Operators want to wind a stage by hand when its motor is off. The motor's rear shaft is free for this: 5 mm across, standing 10 mm out of a 38 mm square end face, with a flat 2 mm from the axis along its length.

One turn moves the stage 1 mm, and people will use it for fine setting with two fingers. Turning against the full 50 N load takes about 14 mN m; the motor itself can put 32 mN m on the shaft. The knob turns with the motor at up to 600 rpm, so it should have nothing that catches a finger or a cable. It must come off with a hexagon key and never rub on the motor. Dry laboratory, thirty pieces a year.

A rim of 20 mm is enough for two fingers: 14 mN m over a 10 mm radius is 1.4 N. It is 7 mm wide, knurled for grip and chamfered on both edges, with no crank or spoke to catch anything.

A 12 mm hub, 6 mm long, holds the rim away from the motor and gives the set screw a place that a key can reach from the side. The M3 screw presses on the shaft's flat, so the knob cannot slip round.

The bore is blind and 9.5 mm deep. With the hub 1 mm off the motor, 9 mm of shaft goes in and its end does not touch the bottom.

It is turned from 6061 bar. Hub, bore and rim come from one chucking, so the rim runs true; the parted face is finished in a second.

CAD program (CadQuery, mm):

```python
"""Knob."""

import cadquery as cq

EDGE = 0.4  # chamfer on the hub's free end and on the mouth of the bore
SHAFT_D = 5
KNOB_D, KNOB_T, HUB_D, HUB_L, KNOB_BORE_L, KNOB_CHAMFER = 20, 7, 12, 6, 9.5, 0.6
KNOB_THREAD = 3  # set screw

hub = cq.Workplane("XY").circle(HUB_D / 2).extrude(HUB_L).faces("<Z").edges().chamfer(EDGE)

knob = (
    cq.Workplane("XY", origin=(0, 0, HUB_L))  # the rim is knurled
    .circle(KNOB_D / 2)
    .extrude(KNOB_T)
    .edges("%CIRCLE")
    .chamfer(KNOB_CHAMFER)
    .union(hub)
)

# shaft bore: drilled 1 deeper than it is reamed
knob = (
    knob.cut(cq.Workplane("XY").circle((SHAFT_D - 0.2) / 2).extrude(KNOB_BORE_L + 1))
    .cut(cq.Workplane("XY").circle(SHAFT_D / 2).extrude(KNOB_BORE_L))
    .faces("<Z")
    .edges(cq.selectors.RadiusNthSelector(0))
    .chamfer(EDGE)
)

# set screw hole, from the side of the hub into the bore
set_screw = cq.Workplane("YZ", origin=(0, 0, HUB_L / 2)).circle(KNOB_THREAD / 2).extrude(HUB_D / 2)

result = knob.cut(set_screw)
```
